A satellite battery has four 18650 cells side by side, 18.6 mm apart, wired two in parallel and two in series. At one end of the row a single conductor has to join all four and form the middle of the series.

Two neighbouring cells show their flat negative base there. The other two show the positive cap, 6.6 mm across, which stands 1.2 mm above the can's negative shoulder. All four contact faces are level. The box's wall is 3.5 mm beyond them.

The battery gives 2.3 A at most, all of which crosses between the second and third cell. The joints must survive launch vibration, and the cells must not be overheated while they are made. Three a year.

Spot welding heats the cell only for an instant and does not shake loose, so I choose a thin strip that welds well to steel cans: 304 stainless, 0.3 mm thick, laser cut.

Its resistance has to be checked, since stainless conducts poorly. Between two cells it is 0.72 µΩ m x 18.6 mm / (8 x 0.3 mm²) = 5.6 mΩ. At 2.3 A that costs 13 mV and 30 mW, which a 7.4 V battery does not notice.

A width of 8 mm covers the 6.6 mm caps with 0.7 mm to spare on each side. The length, 63.8 mm, is three pitches plus the same 8 mm, so the end cells get the same margin. The strip stays flat: the caps hold it 1.2 mm above the negative shoulders. With only air between them, a bent strip or a metal chip there would short a cell through the strip, where no fuse can stop it. So before the strip is welded on, a glass-epoxy ring, 7 mm inside, 18 mm outside and 0.2 mm thick, is glued round each of the two caps; that leaves 1 mm free under the strip. The corners are rounded to 1 mm.

CAD program (build123d, mm):

```python
"""Series strap."""

import math
from functools import cache
from build123d import *

def about(size, middle=0):
    return middle - size / 2, middle + size / 2


CELL_PITCH = 18.6
STRAP_T = 0.3
STRAP_W = 8
WAY = {"+X": (1, 0, 0), "-X": (-1, 0, 0), "+Y": (0, 1, 0), "-Y": (0, -1, 0), "+Z": (0, 0, 1), "-Z": (0, 0, -1)}


def across(axis, at):
    return {"X": Plane.YZ.offset(at), "Y": Plane.XZ.offset(-at), "Z": Plane.XY.offset(at)}[axis]


def raise_from(sketch, axis, a, b, mode):
    extrude(sketch, amount=abs(b - a), dir=Vector(WAY["+" + axis]) * math.copysign(1, b - a), mode=mode)


def slab(axis, a, b, u, v, r=0, mode=Mode.ADD, spots=((0, 0),)):
    """A rectangle over the ranges u and v, with corners of radius r, at each spot, extruded from a to b."""
    size = abs(u[1] - u[0]), abs(v[1] - v[0])
    with BuildSketch(across(axis, a)) as sketch:
        with Locations(*[(p + sum(u) / 2, q + sum(v) / 2) for p, q in spots]):
            if 2 * r >= min(size):
                SlotOverall(max(size), min(size), rotation=90 * (size[1] > size[0]))
            elif r:
                RectangleRounded(*size, r)
            else:
                Rectangle(*size)
    raise_from(sketch.sketch, axis, a, b, mode)


def strap(cells):
    with BuildPart() as part:
        slab("Z", 0, STRAP_T, about(STRAP_W), about((cells - 1) * CELL_PITCH + STRAP_W), 1)
    return part.part


@cache
def make_series_strap():
    """Welded on after an insulating ring, 7 x 18 x 0.2, is glued round each of the two positive caps."""
    return strap(4)


result = make_series_strap()
```
